Plastic stops, 10 mm thick, are screwed to the steel floor of a laboratory machine. Plastic creeps under a tight screw, which then works loose. This small part stands in each screw hole and takes the clamping force from the screw's head to the floor.

- Screw: M6 countersunk, 90 degrees, 13.4 mm across the head. Its top is level with the plastic, 10 mm above the floor.
- Hole in the plastic: 10.2 mm, countersunk at the top to the same 13.4 mm cone. The outer part of the head must still reach the plastic and hold it down.
- Tightening torque 3.6 N m, which gives 3.6 / (0.2 x 0.006) = 3,000 N.
- Glycol, water and alcohols collect round it.
- There are ten in a machine, so 400 a year.

The screw's head has to land on metal and on plastic at once, and that sets the height. The sleeve is 10 mm across, while the head's cone is 13.4 mm wide at the top. At a height of 8.3 mm the countersink would run out to a knife edge at the sleeve's outside. I stop at 7.5 mm, which leaves a rim 0.8 mm wide. Above it the head bears on the plastic.

The bore is 6.6 mm, a normal clearance for M6. The countersink opens it to 8.4 mm, so the head bears on a ring of 21.7 mm² seen from above. That gives 3,000 / 21.7 = 138 MPa, below the yield of 304, about 205 MPa. The outside has 0.1 mm of play all round in its hole, so it drops in by hand.

Stainless steel 304 does not rust in a wet floor tray. The sleeve is faced, countersunk and drilled in bright 10 mm bar and parted off. The bar's own surface serves as the outside.

The part in CadQuery (millimetres):

```python
"""Cleat sleeve: z = 0 is the top of the plastic stop (the cleat), and the floor is at z = -10."""

import cadquery as cq

CLEAR = {3: 3.4, 4: 4.5, 6: 6.6}
SINK = 2.24  # head of an ISO 10642 screw, in diameters
CLEAT_T = 10
CLEAT_SLEEVE_D = 10
CLEAT_SLEEVE_H = 7.5


def countersunk(body, d, depth, places):
    """Seats for ISO 10642 screws that enter downward."""
    return (
        body.copyWorkplane(cq.Workplane("XY"))
        .pushPoints(places)
        .cskHole(CLEAR[d], SINK * d, 90, depth)
    )


part = (
    cq.Workplane("XY", origin=(0, 0, -CLEAT_T))
    .circle(CLEAT_SLEEVE_D / 2)
    .extrude(CLEAT_SLEEVE_H)
)
part = countersunk(part, 6, CLEAT_T, [(0, 0)])

result = part
```
